In a robot's shoulder-size joint this part carries the gear's output, up to 425 Nm, to the next link and keeps the grease in. Its datum is the face of the gear's output ring, Z towards the gear: that ring is 110 mm across and 81.3 mm inside, with sixteen M5 threads, 17 mm deep, on a 100 mm circle from 0°; a 32 mm shaft, which ends at Z = −3.5 mm, spins in a 32 × 42 × 4 seal; a wear ring of 139 mm bore surrounds the part; and a 21 mm tube passes through, held by a diaphragm at Z = −12 mm with M3 screws at radius 24.5 mm and 65°, 175° and 285°, which must flex inside radius 21 mm. The next link's toothed lip meets it at Z = −14.5 mm (32 pitches, 30° flanks, radii 56.5 to 63.5 mm, wide tooth at +92.8°, wide gap at −92.8°) under a 20° V-clamp closing with 46 kN; 2,000 a year.

Torque, clamp force and threads meet in a short disc, so I choose 7075-T6, turned in two chuckings, then milled and drilled.

The disc is 12 mm thick. Counterbores 5.2 mm deep sink the M5 heads and leave 6.8 mm under them, so a 20 mm screw gets 13.2 mm of thread. At 425 Nm each screw's friction must carry 425 / 0.050 / 16 = 531 N.

A 110 mm recess, 4.5 mm deep, centres the flange on the gear. Its rim is 138.4 mm across and runs with 0.3 mm of play in the wear ring. The toothed lip's neck is part of the disc, which backs it against the clamp.

Grease is stopped twice: by the shaft seal in its 42 mm seat, and by a 1 mm O-ring in a face groove inside the screw circle.

Round the 21.2 mm bore the outer face is cut back 0.5 mm, so the diaphragm can flex without touching.

The model, in CadQuery:

```python
"""Large output flange. Z = 0 is the joint's centre; the brief's datum, the face of the gear's output ring, lies at Z = -74. Z points the same way in both."""

import math
import cadquery as cq

PITCH = {3: 0.5}
CLEARANCE = {5: 5.5}
HEAD = {5: 8.5}  # ISO 4762
LEAD_IN = 0.5
EDGE = 0.3
LIP_TIP, LIP_NECK, LIP_BORE = 12, 15, 19  # toothed lip of a clamped seam
LIP_THICK, LIP_FLANK, FLANK = 2.8, 20, 30  # at its tip; angle of its back, which the clamp wedges; angle of its teeth
LIP_ROOT, LIP_THROAT = 1.5, 1  # fillets at both ends of its neck
TOOTH_TIP, INDEX_DEPTH, INDEX_WIDTH = 0.8, 1.2, 12  # about the seam's middle plane
WEAR_WALL = 1.5
WEAR_PLAY = 0.3
FACE_CORD, FACE_GROOVE, FACE_GROOVE_DEPTH = 1, 1.4, 0.75  # O-ring under the circular spline, between the grease and the screws
SEAL_WIDTH = 4
PILOT = 4.5
TUBE_PLAY = 0.1
DISC_RELIEF, DISC_RIM = 0.5, 8  # the flange is cut back under the tube's diaphragm as far as its screwed rim
DISC_TURNS, DISC_THREAD = (0, 110, 250), 6  # its screws are uneven: the tube fits only with its flat at the joint's zero

r, out, band, teeth = 75.5, 82, 13, 32
gear_r, gear_face, spline_r = 71, -74, 55
output_screw, output_screw_r, output_screws = 5, 50, 16
seal_r, tube_r = 21, 10.5
face_ring, flex_r, zero_turn = 85, 21, 175

seam = -out - band / 2  # middle of the output seam
flange_face = seam + 2.5


def polar(r, turn):
    return r * math.cos(math.radians(turn)), r * math.sin(math.radians(turn))


def tan(angle):
    return math.tan(math.radians(angle))


def tooth_root(r):
    """Depth of a tooth gap at radius r: the roots meet on the axis, so that two like lips mesh."""
    return r * tan(90 / teeth) * tan(FLANK)


# Turned body
rim, top = gear_r - WEAR_WALL - WEAR_PLAY, gear_face + PILOT
bore, relief = tube_r + TUBE_PLAY, flange_face + DISC_RELIEF
neck = r - LIP_NECK
throat = seam + LIP_THICK + (LIP_NECK - LIP_TIP) * tan(LIP_FLANK)
section = [
    (bore, relief + EDGE),
    (bore + EDGE, relief),
    (flex_r - DISC_RELIEF, relief),
    (flex_r, flange_face),
    (r - LIP_BORE, flange_face),
    (r - LIP_BORE, seam - TOOTH_TIP),
    (r - LIP_TIP, seam - TOOTH_TIP),
    (r - LIP_TIP, seam + LIP_THICK),
    (neck, throat),
    (neck, -out),
    (rim - EDGE, -out),
    (rim, -out + EDGE),
    (rim, top - LEAD_IN),
    (rim - LEAD_IN, top),
    (spline_r + EDGE, top),
    (spline_r, top - EDGE),
    (spline_r, gear_face),
    (seal_r + EDGE, gear_face),
    (seal_r, gear_face - EDGE),
    (seal_r, gear_face - SEAL_WIDTH),
    (bore + EDGE, gear_face - SEAL_WIDTH),
    (bore, gear_face - SEAL_WIDTH - EDGE),
]
flange = cq.Workplane("XZ").polyline(section).close().revolve(360, (0, 0), (0, 1))
for z, radius in ((-out, LIP_ROOT), (throat, LIP_THROAT)):
    around = cq.selectors.BoxSelector(
        (-neck - 0.5, -neck - 0.5, z - 0.1), (neck + 0.5, neck + 0.5, z + 0.1), boundingbox=True
    )
    flange = flange.edges(around).fillet(radius)

# Output screws, their heads sunk from below
wide, deep = HEAD[output_screw] + 0.5, output_screw + 0.2
below = cq.Workplane(cq.Plane(origin=(0, 0, flange_face), xDir=(1, 0, 0), normal=(0, 0, -1)))
flange = (
    flange.copyWorkplane(below)
    .polarArray(output_screw_r, 0, 360, output_screws)
    .cboreHole(CLEARANCE[output_screw], wide, deep)
)

# Groove in which the O-ring lies against the circular spline
outer = face_ring / 2 + FACE_CORD + 0.05
flange = flange.cut(
    cq.Workplane("XY", origin=(0, 0, gear_face - FACE_GROOVE_DEPTH))
    .circle(outer)
    .circle(outer - FACE_GROOVE)
    .extrude(FACE_GROOVE_DEPTH)
)

# Blind threads for the tube's disc, with their tap drill three pitches deeper
disc_screws = [polar(flex_r + DISC_RIM / 2 - 0.5, zero_turn + step) for step in DISC_TURNS]
for d, depth in ((3, DISC_THREAD), (3 - PITCH[3], DISC_THREAD + 3 * PITCH[3])):
    flange = flange.cut(
        cq.Workplane("XY", origin=(0, 0, flange_face)).pushPoints(disc_screws).circle(d / 2).extrude(depth)
    )

# Face teeth; one gap is left out: the wide tooth clocks the seam
inner, outer, high = r - LIP_BORE - 1, r - LIP_TIP + 0.5, 2.8
root = tooth_root(inner)
vee = (
    cq.Workplane("YZ", origin=(inner, 0, seam))
    .polyline([(0, root), (high / tan(FLANK), root - high), (-high / tan(FLANK), root - high)])
    .close()
    .val()
)
length = outer - inner
gap = cq.Solid.extrudeLinear(vee, [], cq.Vector(length, 0, length * tooth_root(1)))
gap_turns = [-(k + 0.25) * 360 / teeth for k in range(teeth) if k != teeth // 4]
for turn in gap_turns:
    flange = flange.cut(cq.Workplane(obj=gap.rotate(cq.Vector(0, 0, 0), cq.Vector(0, 0, 1), turn)))

index_turn = 90 + 90 / teeth
index = (
    cq.Workplane("XY")
    .box(length + 1, INDEX_WIDTH, 3)
    .translate(((inner + outer) / 2, 0, seam + INDEX_DEPTH - 3 / 2))
    .rotate((0, 0, 0), (0, 0, 1), index_turn)
)
flange = flange.cut(index)

result = flange
```
